- Twelve of these, side by side in each breaker pole, cut the arc of a short circuit into short arcs and cool it.
- Datum: middle of the stack; y up, toward the contacts.
- They stand 1.8 mm apart, centre to centre, between two insulating cheeks 16 mm high and 0.8 mm thick, whose inner faces lie 11.2 mm apart.
- Each cheek has a slot per plate, 5.1 mm high, centred at y -2.
- The case walls are 14 mm apart.
- The arc arrives from above and must be drawn in.
- The stack must hold together before it goes into the case.
- Brief arcs at up to 10 kA; otherwise dry air.
- 4.8 million a year.

Magnetic steel draws an arc toward itself, so the plates are blanked from DC01 and nickel-plated against rust. At 4.8 million a year, one flat blank with no bends is what the press wants.

Each plate is 11.2 x 16 mm and 0.8 mm thick, which leaves 1 mm of air to the next.

A V notch, 8 mm wide at the top and about 7.8 mm deep, opens toward the contacts. It pulls the arc down between its flanks into the plate. The notch ends in a 0.8 mm radius.

A tab 5 mm high on each side passes through the cheek's slot. Its end is staked to 5.8 mm, wider than the slot, which makes the stack one unit without further parts. Over the staked tabs the plate measures 13.6 mm, so 0.2 mm remains to each wall.

CAD program (build123d, mm):

```python
"""Splitter plate."""

from build123d import *

FLOOR = 7
PLATE_T = 0.8
PLATE_L = 16
TAB = (-2, 5)
CHEEK_T = 0.8
TAB_HEAD = 5.8
TAB_STAKE = 0.4
PLATE_HALF = FLOOR - 0.2 - TAB_STAKE - CHEEK_T


def outline(points):
    """A face from corners (x, y) or (x, y, radius)."""
    with BuildSketch() as sketch:
        with BuildLine():
            Polyline(*[p[:2] for p in points], close=True)
        make_face()
        for x, y, radius in (p for p in points if len(p) == 3):
            fillet(sketch.vertices().sort_by_distance((x, y, 0))[0], radius)
    return sketch.face()


def prism(faces, z0, z1, taper=0, mode=Mode.ADD):
    """Extrudes faces of the XY plane from z0 to z1 in the part being built; a taper narrows them toward z1."""
    start = Plane((0, 0, z0), z_dir=(0, 0, z1 - z0))
    solids = [Solid.extrude(Pos(0, 0, z0) * face.face(), (0, 0, z1 - z0)) for face in (faces if isinstance(faces, list) else [faces])]
    add([s.draft(s.faces() - s.faces().filter_by(Plane.XY), start, taper) if taper else s for s in solids], mode=mode)


def plate_corners(tab):
    """The V-notched blank, with tabs of this length."""
    low, high = TAB[0] - TAB[1] / 2, TAB[0] + TAB[1] / 2
    side = [(PLATE_HALF, -PLATE_L / 2, 0.5), (PLATE_HALF, low), (PLATE_HALF + tab, low, 0.3), (PLATE_HALF + tab, high, 0.3), (PLATE_HALF, high),
            (PLATE_HALF, PLATE_L / 2, 0.5), (4, PLATE_L / 2, 0.5)]
    return [*side, (0, -1, 0.8), *[(-x, *rest) for x, *rest in reversed(side)]]


with BuildPart() as part:
    prism(outline(plate_corners(CHEEK_T + TAB_STAKE)), -PLATE_T / 2, PLATE_T / 2)
    with Locations((0, TAB[0])), GridLocations(2 * (PLATE_HALF + CHEEK_T) + TAB_STAKE, 0, 2, 1):  # staked over the cheeks
        Box(TAB_STAKE, TAB_HEAD, PLATE_T)

result = part.part
```
